- Carries a drone's flight electronics, 0.17 kg in all, on four soft mounts above the hub.
- Datum: deck centre, y along the aircraft.
- Mounts below: 12 mm across, M3, at (±30, ±72).
- Two flight controllers on top, 56 mm square, centred at y = ±42, each with four M3 threads on a 45 mm square.
- Two radios, 28 × 48 mm, centred at x = ±58, M3 threads at y = ±18.
- Aerial mast at the centre, M3 threads at x = ±16. It carries a compass, which magnetic material would disturb.
- All modules are screwed from below.
- Room: 90 mm radius; leads rise outside it.
- Under a cover, with rotor vibration. 20 a year.

The deck must not disturb compass or aerials, nor short a module's case. Phenolic laminate is neither magnetic nor conducting, and a laser cuts the whole part from 2 mm sheet without a tool.

The outline is a cross, because the modules form one. A spine of 74 × 158 mm carries the controllers and reaches the mounts with 7 mm beyond each screw. Wings of 152 × 60 mm carry the radios. With 6 mm corners, everything stays within 86 mm of the centre, clear of the leads.

Under each controller a 37 mm hole takes out material that no screw needs. All fixing holes are 3.4 mm, for M3 screws from below into modules and mast and from above into the mounts, so one size serves all three.

The part in CadQuery (millimetres):

```python
"""Avionics deck."""

import cadquery as cq

CLEAR = {2.5: 2.9, 3: 3.4, 4: 4.5, 5: 5.5, 6: 6.6}
DECK_GRID = (60, 144)
DECK_T = 2
DECK_SPINE = (74, 158)
DECK_WINGS = (152, 60)
CONTROLLER_Y = 42
CONTROLLER_GRID = 45
RADIO_X = 58
RADIO_SCREW_GAP = 36
MAST_SCREW_GAP = 32


def grid_of(x_gap, y_gap, x=0):
    """The four corners of a rectangle."""
    return [(x + i * x_gap / 2, j * y_gap / 2) for i in (-1, 1) for j in (-1, 1)]


DECK_SCREWS = grid_of(*DECK_GRID)
MODULE_SCREWS = [(x, y + s * CONTROLLER_Y) for s in (-1, 1) for x, y in grid_of(CONTROLLER_GRID, CONTROLLER_GRID)] + grid_of(2 * RADIO_X, RADIO_SCREW_GAP)
MAST_SCREWS = [(s * MAST_SCREW_GAP / 2, 0) for s in (-1, 1)]

cross = (
    cq.Workplane("XY")
    .rect(*DECK_SPINE)
    .extrude(DECK_T)
    .union(cq.Workplane("XY").rect(*DECK_WINGS).extrude(DECK_T))
    .edges("|Z")
    .fillet(6)
)

deck = (
    cross.faces(">Z")
    .workplane(origin=(0, 0, 0))
    .pushPoints([(0, -CONTROLLER_Y), (0, CONTROLLER_Y)])
    .circle(CONTROLLER_GRID / 2 - 4)
    .cutThruAll()
    .faces(">Z")
    .workplane(origin=(0, 0, 0))
    .pushPoints(DECK_SCREWS + MODULE_SCREWS + MAST_SCREWS)
    .hole(CLEAR[3])
)

result = deck
```
